A toothed belt passes down through a window in a flat tray, and a roller pressed on its back keeps it tight. Needed: the support for that roller, adjustable from above. Datums are the tray's top face and the belt's middle plane.
- Roller: bought, 40 mm across and 24 wide, on an M10 stud whose shoulder seats 13.5 mm from the belt's middle plane.
- Roller axis: parallel to the tray, 26 mm below its top, adjustable by 9 mm each way along the belt plane.
- Tray: two M8 threads, 35.5 and 53.5 mm from the belt's middle plane, in line with the roller's axis at the middle of its travel. The window's edge is at 25 mm.
- Belt force on the roller: about 250 N, along the direction of adjustment.
- Dry, up to 90 °C.
- Quantity: 600 a year.

One leg must lie on the tray and one must hang through the window, which is the shape of a stock angle. A 40 mm length of 50 × 50 × 10 aluminium angle does it with a saw cut and little milling.

The hanging leg fills 13.5 to 23.5 mm from the belt's plane and clears the window's edge by 1.5. Its M10 thread sits 36 mm from the angle's heel, which puts the roller 26 below the tray's top, and the 10 mm leg gives one diameter of thread.

The flat leg has two slots for M8, 9 mm wide and 27 long, which give the 9 mm of travel each way. The belt pulls along the slots, so only friction holds the setting. It also pulls to one side of both screws, 35.5 mm from the nearer and 53.5 from the farther, so the nearer one takes 250 × 53.5 / 18 = 743 N. An M8 screw at 10 kN and a friction of 0.15 holds 1.5 kN, twice that.

The part in FreeCAD (millimetres):

```python
"""Idler bracket. X points down from the flat leg's upper face, and the tray's top is at x = 10.
Y is the direction of adjustment. Z points away from the belt, whose middle plane is at z = -13.5."""

import FreeCAD as App
import Part
from FreeCAD import Vector

TAKE_UP = 9
ANGLE_LEG, ANGLE_T, ANGLE_W, IDLER_DROP, IDLER_SLOTS = 50, 10, 40, 26, (22, 40)
CLEAR = {3: 3.4, 4: 4.5, 5: 5.5, 6: 6.6, 8: 9, 10: 11}


def drilled(places, d, start, end, plane=App.Placement()):
    """Plain holes or threads along a plane's normal, to be taken from a piece."""
    low, high = sorted((start, end))
    return [Part.makeCylinder(d / 2, high - low, Vector(x, y, low)).transformed(plane.toMatrix()) for x, y in places]


def slot(z):
    r = CLEAR[8] / 2
    a, b = Vector(0, -TAKE_UP, z - r), Vector(0, TAKE_UP, z - r)
    c, d = Vector(0, TAKE_UP, z + r), Vector(0, -TAKE_UP, z + r)
    wire = Part.Wire([
        Part.LineSegment(a, b).toShape(),
        Part.Arc(b, Vector(0, TAKE_UP + r, z), c).toShape(),
        Part.LineSegment(c, d).toShape(),
        Part.Arc(d, Vector(0, -TAKE_UP - r, z), a).toShape(),
    ])
    return Part.Face(wire).extrude(Vector(ANGLE_T, 0, 0))


profile = [(0, 0), (ANGLE_LEG, 0), (ANGLE_LEG, ANGLE_T), (ANGLE_T, ANGLE_T), (ANGLE_T, ANGLE_LEG), (0, ANGLE_LEG), (0, 0)]
angle = Part.makePolygon([Vector(x, -ANGLE_W / 2, z) for x, z in profile])
bracket = Part.Face(angle).extrude(Vector(0, ANGLE_W, 0))
bracket = bracket.cut([slot(z) for z in IDLER_SLOTS])
bracket = bracket.cut(drilled([(ANGLE_T + IDLER_DROP, 0)], 10, 0, ANGLE_T))

result = bracket
Part.show(result)
```
